A servo's circuit board has parts and soldered wire ends on its underside, facing the floor of an anodised aluminium cover. Scratched anodising conducts. Design the insulation for that floor.

Positions in mm from the cover's centre, x along its length:
- Floor: 37.6×16.8, walled all round.
- Screw posts of radius 2.6 at x -17.75, y ±7.45.
- Board above: x -17.7 to 0.9.
- Motor: 15 across, centred at x 9.1; it must stay uncovered to shed heat. The floor has a round recess under it, 16 across and 0.2 deep.

The supply is 8.4 V. Near the board it can reach 85 °C. The cover is taken off for repairs, and the insulation must stay in it. 2,000 a year.

At 8.4 V almost any unbroken film insulates, so the choice rests on heat, handling and fit. Self-adhesive PET film, 0.1 mm thick, stands 85 °C, takes hardly any height and stays on the floor when the cover comes off.

The outline follows the floor with a gap of 0.3 mm, so that the film lies flat without riding up the walls. That makes it 16.2 mm wide, starting at x -18.5. Round the two screw posts it is cut back to a radius of 2.9 mm, the same gap again.

It ends at x 1.3. That is 0.4 mm past the board's edge and 0.3 mm short of the motor, which keeps its bare path to the cover. The motor's recess begins at x 1.1, so the middle 3.6 mm of this end overhangs it, by 0.2 mm at most. So short a lip doesn't sag.

A steel-rule die cuts it in one stroke. All corners are rounded to 1.1 mm, which suits a bent rule and gives the film no sharp tip to peel from.

The model, in CadQuery:

```python
"""Insulating sheet."""

import cadquery as cq

OUTPUT_X = -10.7
SCREW_PITCH_X, SCREW_PITCH_Y = 35.5, 14.9
STAGE_1 = (0.3, 10, 50, 0.4)
STAGE_4 = (0.4, 14, 40, 0.5)
PIN_X = OUTPUT_X + STAGE_4[0] * (STAGE_4[1] + STAGE_4[2]) / 2
MOTOR_X = PIN_X + STAGE_1[0] * (STAGE_1[1] + STAGE_1[2]) / 2
SMALL_CORNER_R = 1.1
TRAY_L = 37.6
TRAY_W = 16.8
TRAY_POST_R = 2.6
MOTOR_D = 15
SHEET_T, SHEET_GAP = 0.1, 0.3
SCREWS = [(x * SCREW_PITCH_X / 2, y * SCREW_PITCH_Y / 2) for x, y in ((-1, -1), (1, -1), (1, 1), (-1, 1))]


def room_plate(span, width, post_r, corner_r, thickness):
    """A rounded plate, cut back round each screw post that it meets."""
    posts = cq.Workplane("XY").pushPoints(SCREWS).circle(post_r).extrude(thickness)
    return (
        cq.Workplane("XY")
        .center(sum(span) / 2, 0)
        .rect(span[1] - span[0], width)
        .extrude(thickness)
        .cut(posts)
        .edges("|Z")
        .fillet(corner_r)
    )


def insulating_sheet():
    """Lies under the board, and ends short of the motor."""
    return room_plate(
        (SHEET_GAP - TRAY_L / 2, MOTOR_X - MOTOR_D / 2 - SHEET_GAP),
        TRAY_W - 2 * SHEET_GAP,
        TRAY_POST_R + SHEET_GAP,
        SMALL_CORNER_R,
        SHEET_T,
    )


result = insulating_sheet()
```
